The forearm of a bomb disposal robot, 30 a year, hangs between link heads 79 mm apart; distances run forward from the elbow pin, where two welded bosses of 44 mm sit and a 38 mm wide jack eye comes up from below. A second such eye joins at 240 mm on a pin in two 32 mm spacers, and the wrist plugs in with a 55 mm square spigot that runs from 1,020 mm to its shoulder at 1,122 mm, with a 16 mm groove along its top for the cable, held by an M10 screw each side at 1,040 mm; beyond it hang 42 kg, centred at 1,565 mm. The sides take 12 mm weld nuts at 205, 289 and 750 mm, six 6.6 mm tool holes, two switches near the elbow and an outlet box at 140 mm, the underside a weld nut at 445 mm, and the wrist's 9 mm cable enters from above near 375 mm.

Stock square tube does most of this: 63.5 mm with a 4 mm wall takes the 55 mm spigot with 0.25 mm to spare on each side, at nominal sizes. Stock tube may be 0.6 mm smaller outside and 0.4 mm thicker in each wall, which leaves a bore of only 54.1 mm, so each tube's bore is measured first and its spigot milled 0.5 mm smaller. The tube is sawn to 1,172 mm, from 50 mm behind the elbow to the wrist's shoulder, and the openings are milled.

Two slots 42 mm wide in the underside admit the jack eyes. The rear one runs out through the open end. The other spans 156 to 324 mm, and there the tube is weakest: the load gives 42×9.81×1.325 = 546 Nm at the second pin. With the side holes counted as empty the section modulus is about 7.4 cm³, so with its own weight the tube sees about 80 MPa. S355 leaves room for shocks.

The cable's window on top is 22 × 70 mm. Slot corners are rounded to 8 mm, so no sharp notch starts a crack.

The model, in CadQuery:

```python
"""Forearm. The tube's seam lies on top, where the groove in the wrist's spigot clears its inner bead."""

from math import cos, radians, sin
import cadquery as cq

EDGE_BREAK = 0.3  # on cut edges that a hand meets
CLEAR = {3: 3.4, 4: 4.5, 5: 5.5, 6: 6.6, 8: 9.0, 10: 11.0}
UNIT_SCREW = 20  # half the distance between the screws of the small bought units
ELBOW_LIMITS = (36, 140)
BEAM_H = 63.5
BOSS_D = 44
BOOM, BOOM_WALL, BOOM_CORNER, BOOM_REAR, BOOM_END = 63.5, 4, 7, -50, 1122
JACK_PIN_AT = 240
SPIGOT_SCREW_AT = 1040
EYE_SEAT = 32
ELBOW_SWITCH_Y, SWITCH_SCREWS, OUTLET_AT = (54, -44), (8, 15), (140, 8)  # on the forearm's left side
JACK_SLOT, JACK_WINDOWS = 42, ((BOOM_REAR - 20, 60), (JACK_PIN_AT - 84, JACK_PIN_AT + 84))  # the jacks enter from below
CABLE_SLOT, CABLE_WINDOW, WINDOW_CORNER = 22, (340, 410), 8  # the wrist's cable enters from above
SADDLES = {"Rear saddle": (247, 120, (-42, 42), (-12, 38)), "Front saddle": (750, 80, (0,), (0,))}  # middle, length, screws, pillars
WELD_NUT = (12, 9)
TOOL_HOLES = ((339, 0), (409, -8), (650, 12), (878, 14), (990, -21), (1006, -8))
TOOL_SCREW_AT = 445


def bar(size, corner):
    """A square bar with rounded corners, as long as the boom."""
    return (
        cq.Workplane("XZ", origin=(0, BOOM_END, 0))
        .rect(size, size)
        .extrude(BOOM_END - BOOM_REAR)
        .edges("|Y")
        .fillet(corner)
    )


def block(xs, ys, zs, radius):
    """A block between two values on each axis, with rounded upright edges."""
    return (
        cq.Workplane("XY", origin=(xs[0], ys[0], zs[0]))
        .box(xs[1] - xs[0], ys[1] - ys[0], zs[1] - zs[0], centered=False)
        .edges("|Z")
        .fillet(radius)
    )


def drill(spots, d, depth=BOOM):
    """Cylinders at (y, z) that go into the boom from its left side."""
    return cq.Workplane("YZ", origin=(-BOOM / 2, 0, 0)).pushPoints(spots).circle(d / 2).extrude(depth)


ELBOW_SWITCHES = [(y, (side * BEAM_H / 2 - y * sin(radians(limit))) / cos(radians(limit)))
                  for y, limit, side in zip(ELBOW_SWITCH_Y, ELBOW_LIMITS, (1, -1))]  # the left beam's edge reaches one at each limit
OUTLET_SCREWS = [(OUTLET_AT[0] + dy, OUTLET_AT[1]) for dy in (-UNIT_SCREW, UNIT_SCREW)]
SADDLE_SCREWS = [(middle + y, 0) for middle, _, screws, _ in SADDLES.values() for y in screws]

half = BOOM / 2
part = bar(BOOM, BOOM_CORNER).cut(bar(BOOM - 2 * BOOM_WALL, BOOM_CORNER - BOOM_WALL))
part = part.faces("<Y").edges().chamfer(EDGE_BREAK)  # the open mouth
for ys in JACK_WINDOWS:
    part = part.cut(block((-JACK_SLOT / 2, JACK_SLOT / 2), ys, (-half, BOOM_WALL - half), WINDOW_CORNER))
part = (
    part
    .cut(block((-CABLE_SLOT / 2, CABLE_SLOT / 2), CABLE_WINDOW, (half - BOOM_WALL, half), WINDOW_CORNER))
    .cut(drill([(0, 0)], BOSS_D + 0.2))
    .cut(drill([(JACK_PIN_AT, 0)], EYE_SEAT + 0.2))
    .cut(drill([(SPIGOT_SCREW_AT, 0)], CLEAR[10]))
    .cut(drill(SADDLE_SCREWS, WELD_NUT[0] + 0.2))
    .cut(drill(TOOL_HOLES, CLEAR[6]))
    .cut(cq.Workplane("XY", origin=(0, TOOL_SCREW_AT, -half)).circle((WELD_NUT[0] + 0.2) / 2).extrude(BOOM_WALL))
    .cut(drill([(y, z + v) for y, z in ELBOW_SWITCHES for v in SWITCH_SCREWS], 3, BOOM_WALL))
    .cut(drill(OUTLET_SCREWS, 4, BOOM_WALL))
)

result = part
```
